A small survey boat has two flooded thrusters, and each needs a shroud round its propeller that also ties the unit together. That makes 80 a year, for salt water with weed and grit.

Datum: the axis at the shroud's front lip, z running aft. The propeller is 76 across, its blades centred at z 23. Its 40 mm hub ends at z 34, with screw heads standing to z 37 inside a radius of 12. The motor's base has four arms at 45°, 135° and so on. Their ends are 9 wide, lie from z 2 to 12 and reach a radius of 44, each with a radial M3 thread at z 7. Behind the propeller a 40 mm tail cone is held on the axis from z 48, by an M3 thread in a boss 10 across that stands 1.5 forward of that face.

The boat's bracket meets the unit at 0°, 52 from the axis and at z 25, with four M3 screws in a diamond 19 across. Thrust is 50 N along the axis, so 2.6 N m at that pad.

Ring, vanes, tail seat and pad are one piece of sintered PA12. At 80 a year a mould makes no sense, and nylon takes grit and salt.

The throat is 78 across, 1 mm clear of the blade tips. The inlet flares to 91 so that water turns in smoothly, and the outlet opens to 84. The wall is 9.5 mm at the throat, deep enough for recesses, and thins to 2.5 at the trailing edge.

Four recesses, 9.4 wide, are open to the front, so the motor slides in and its arms stop at z 12. Countersunk holes keep the M3 heads inside the outline. The recesses reach a radius of 44.4, which is 0.4 beyond the arms, because ring and motor base, both 88 across there, can each come out of sintering 0.3 off. With only 0.1 beyond the arms they would at worst overlap by 0.4 across and jam; with 0.4 they keep 0.2 of play. The recesses' sides, 0.2 from each arm, centre the ring.

Four vanes, 2.4 thick, carry the tail seat, a cup that starts at z 36 and is hollow, so the propeller's screw heads turn freely inside. The pad is a 23 mm square set on its corner. The 2.6 N m over 19 mm is about 140 N at a screw, so its 4 mm holes are 7 deep for 6 mm inserts.

The model, in CadQuery:

```python
"""Duct."""

import cadquery as cq

CLEAR = {3: 3.4, 4: 4.5, 5: 5.5, 6: 6.6, 8: 9}
DUCT_LONG, DUCT_R, THROAT_R, PAD_R, PAD_Z, PAD_DIAMOND = 50, 48.5, 39, 52, 25, 9.5
HUB_R = 20
TAIL_FROM = 36
ARM_R, ARM_WIDE, ARM_Z, ARM_LONG, ARM_ANGLES = 44, 9, 7, 10, (45, 135, 225, 315)
ARM_HEAD = 4  # countersunk head above the arm's end
HEAD_R = 3.36


def turned(*profile):
    """Revolves (radius, z) corners about z."""
    return cq.Workplane("XZ").polyline(profile).close().revolve(360, (0, 0, 0), (0, 1, 0))


duct = (
    cq.Workplane("XZ")
    .bezier([(THROAT_R, 15), (THROAT_R, 0), (45.5, 0)])
    .bezier([(45.5, 0), (DUCT_R, 0), (DUCT_R, 3)])
    .lineTo(DUCT_R, 16)
    .lineTo(44.5, DUCT_LONG)
    .lineTo(42, DUCT_LONG)
    .lineTo(THROAT_R, 32)
    .close()
    .revolve(360, (0, 0, 0), (0, 1, 0))
)

# pad for the boat's bracket: four M3 inserts in a 19 diamond
pad = (
    cq.Workplane("XY")
    .box(9, 23, 23)
    .edges("|X")
    .fillet(5)
    .rotate((0, 0, 0), (1, 0, 0), 45)
    .translate((PAD_R - 4.5, 0, PAD_Z))
)

# vanes
vanes = cq.Workplane("XY", origin=(0, 0, TAIL_FROM + 7)).polarArray(30, 0, 360, 4).box(24, 2.4, 10)

hub = turned(
    (1.7, TAIL_FROM + 9),
    (HUB_R - 2.5, TAIL_FROM + 9),
    (HUB_R - 2.5, TAIL_FROM),
    (HUB_R, TAIL_FROM),
    (HUB_R, TAIL_FROM + 12),
    (1.7, TAIL_FROM + 12),
)
hub_bore = cq.Workplane("XY", origin=(0, 0, TAIL_FROM + 10.5)).circle(10.5 / 2).extrude(1.5)

pad_holes = (
    cq.Workplane("YZ", origin=(PAD_R - 7, 0, PAD_Z))
    .polarArray(PAD_DIAMOND, 0, 360, 4)
    .circle(4 / 2)
    .extrude(8)
)

duct = duct.union(pad).union(vanes).union(hub).cut(hub_bore).cut(pad_holes)

# recesses for the arms, 0.4 beyond their ends
recess = cq.Workplane("XY").box(10, ARM_WIDE + 0.4, 14).translate((ARM_R - 4.6, 0, ARM_Z + ARM_LONG / 2 - 7))

# countersunk screw into the arm's end, along x
head = ARM_R + ARM_HEAD
screw = (
    cq.Workplane("XZ", origin=(0, 0, ARM_Z))
    .polyline(
        [
            (head - 5, 0),
            (head - 5, CLEAR[3] / 2),
            (head - HEAD_R + CLEAR[3] / 2, CLEAR[3] / 2),
            (head, HEAD_R),
            (head + 2, HEAD_R),
            (head + 2, 0),
        ]
    )
    .close()
    .revolve(360, (0, 0, 0), (1, 0, 0))
)

for angle in ARM_ANGLES:
    duct = duct.cut(recess.rotate((0, 0, 0), (0, 0, 1), angle))
    duct = duct.cut(screw.rotate((0, 0, 0), (0, 0, 1), angle))

result = duct
```
